A wearable wrist trainer has a hinge on each side of the wrist. This part is the fixed half: it reaches from the plastic forearm shell to the hinge axis. All distances are in mm, backward from that axis or outward from the shell's face.

- Shell: a flat boss, 19.6 wide with round ends, from 18.2 to 43.8 behind the axis. It may be drilled to suit, but the axis must return to its place after dismantling.
- Hinge pin: 6 in diameter, 6.03 where it sits in this part, with a 9 × 1.2 head on the shell side that must lie flush. The pin must not turn.
- Moving half: its face runs 7 outward (8.2 on the side that floats), behind a 0.8 washer. It swings 40° each way and has a stop groove of 7.3 mean radius, 3.4 wide, on the elbow side, for a 3 mm pin fixed in this part.
- Load: 70 N at the hinge; 2.9 N m if one stop takes a stalled drive.
- 600 a year; both sides of both hands use it.

A flat bar does this job, and a part that is symmetrical about its length fits both sides of both hands. It is milled from 6061 aluminium, with all the holes drilled, and those for the hinge pin and the dowels reamed, in the set-up that also cuts the outline, so that their distances hold.

Thickness follows from the smaller gap: 7 − 0.8 leaves 6.2 mm, and 6 mm gives 0.2 mm of play. The bar narrows to 15 mm between a 21 mm hinge boss and a foot that matches the shell's boss. A stalled drive on one stop gives 2,900 / (6 × 15² / 6) = 13 MPa there.

The hinge pin is pressed into a 6 mm hole, with a 9.2 × 1.2 mm counterbore for its head. The stop pin's hole is 7.3 mm behind it, 0.05 mm oversize for retaining compound.

Two M3 screws clamp the foot. Two 2 mm dowels outside them, 19 mm apart, bring the axis back after dismantling and take the stop's moment with 2,900 / 19 = 153 N each.

The part in CadQuery (millimetres):

```python
"""Forearm link."""

import cadquery as cq

PIN_D = 2
BOND = 0.05
HINGE_R = 10.5
HINGE_D = 6
LIMIT_R = 7.3
LIMIT_D = 3
ARM_LINK_X = (40.5, 46.5)
ARM_LINK_SEAT = (-34, -26)
ARM_LINK_W = 19.6
ARM_LINK_SCREWS = (-27.3, -34.7)
ARM_LINK_DOWELS = (-21.5, -40.5)

LINK_NECK = 7.5
PIN_SEAT = (9.2, 1.2)


def make_arm_link():
    """Origin on the wrist axis, 40.5 inside the shell's face; x points outward and y forward, so what lies behind the axis has a negative y."""
    inner, outer = ARM_LINK_X
    thickness = outer - inner
    back, front = ARM_LINK_SEAT

    # The hinge's boss, a waist, and a round-ended seat
    link = (
        cq.Workplane("YZ", origin=(inner, 0, 0))
        .circle(HINGE_R)
        .extrude(thickness)
        .pushPoints([((back + front) / 2, 0)])
        .slot2D(front - back + ARM_LINK_W, ARM_LINK_W)
        .extrude(thickness)
        .pushPoints([(front / 2, 0)])
        .rect(-front, 2 * LINK_NECK)
        .extrude(thickness)
    )
    link = (
        link.edges("|X")
        .filter(lambda e: abs(abs(e.Center().z) - LINK_NECK) < 1e-4 and front < e.Center().y < 0)
        .fillet(8)
    )

    # Holes, drilled outward from the inner face
    inner_face = cq.Workplane(cq.Plane(origin=(inner, 0, 0), xDir=(0, 1, 0), normal=(-1, 0, 0)))
    link = (
        link.copyWorkplane(inner_face)
        .pushPoints([(0, 0)])
        .cboreHole(HINGE_D, PIN_SEAT[0], PIN_SEAT[1])
    )
    for d, places in ((LIMIT_D + BOND, [-LIMIT_R]), (3.2, ARM_LINK_SCREWS), (PIN_D, ARM_LINK_DOWELS)):
        link = link.copyWorkplane(inner_face).pushPoints([(y, 0) for y in places]).hole(d)
    return link


result = make_arm_link()
```
